The hollow neck of a robot's iron wrist housing is wider than the bearing that it must hold, and this part fills the difference. Measured along the neck from its shoulder, the housing's 100 mm bore is 35 mm long and open at the far end, where a reducer covers it; the 50 × 72 × 12 mm ball bearing stands from 2 to 14 mm, slides in from the open end already on its shaft, and must then be held against up to 0.75 kN of thrust toward that end from the two bevel gears that the shaft carries, besides up to 1.2 kN across. The part stays in the housing for good, must keep the bearing true to the neck's axis, and is needed 150 times a year.

A ring with a 14 mm wall bridges the two diameters. I turn it from C45 hollow bar and grind it inside and outside in one holding, so the bearing runs true to the housing's bore.

Outside it measures 100.05 mm and is pressed in against the shoulder. That 0.05 mm squeezes the bore by about 0.03 mm, so I grind it to 72.03 mm. Once in place it is close to 72.00 mm, and the bearing still slides in on its shaft.

The thrust pushes the bearing toward the open end, so a circlip groove begins right at its outer face, 14 mm from the shoulder. It is 75 mm across and 2.65 mm wide, for a standard 72 mm circlip. The ring is 32 mm long, 3 mm short of the housing's bore, so it can't touch the reducer.

The part in CadQuery (millimetres):

```python
"""Neck ring, with Z along the neck: the housing's shoulder is at z = -228, and the open end lies toward -Z."""

import cadquery as cq

LEAD_IN = 0.5
G7 = 0.03

# Circlip to DIN 472 in a 72 bore
CIRCLIP_GROOVE = 75
CIRCLIP_GROOVE_WIDTH = 2.65

REAR_BEARING = -242
NECK_RING_SEAT = 100

neck_ring = (
    cq.Workplane("XY", origin=(0, 0, -260))
    .circle((NECK_RING_SEAT + 0.05) / 2)
    .circle((72 + G7) / 2)
    .extrude(32)
    .edges("%CIRCLE")
    .chamfer(LEAD_IN)
)

# inner circlip groove
circlip_groove = (
    cq.Workplane("XY", origin=(0, 0, REAR_BEARING))
    .circle(CIRCLIP_GROOVE / 2)
    .extrude(-CIRCLIP_GROOVE_WIDTH)
)

result = neck_ring.cut(circlip_groove)
```
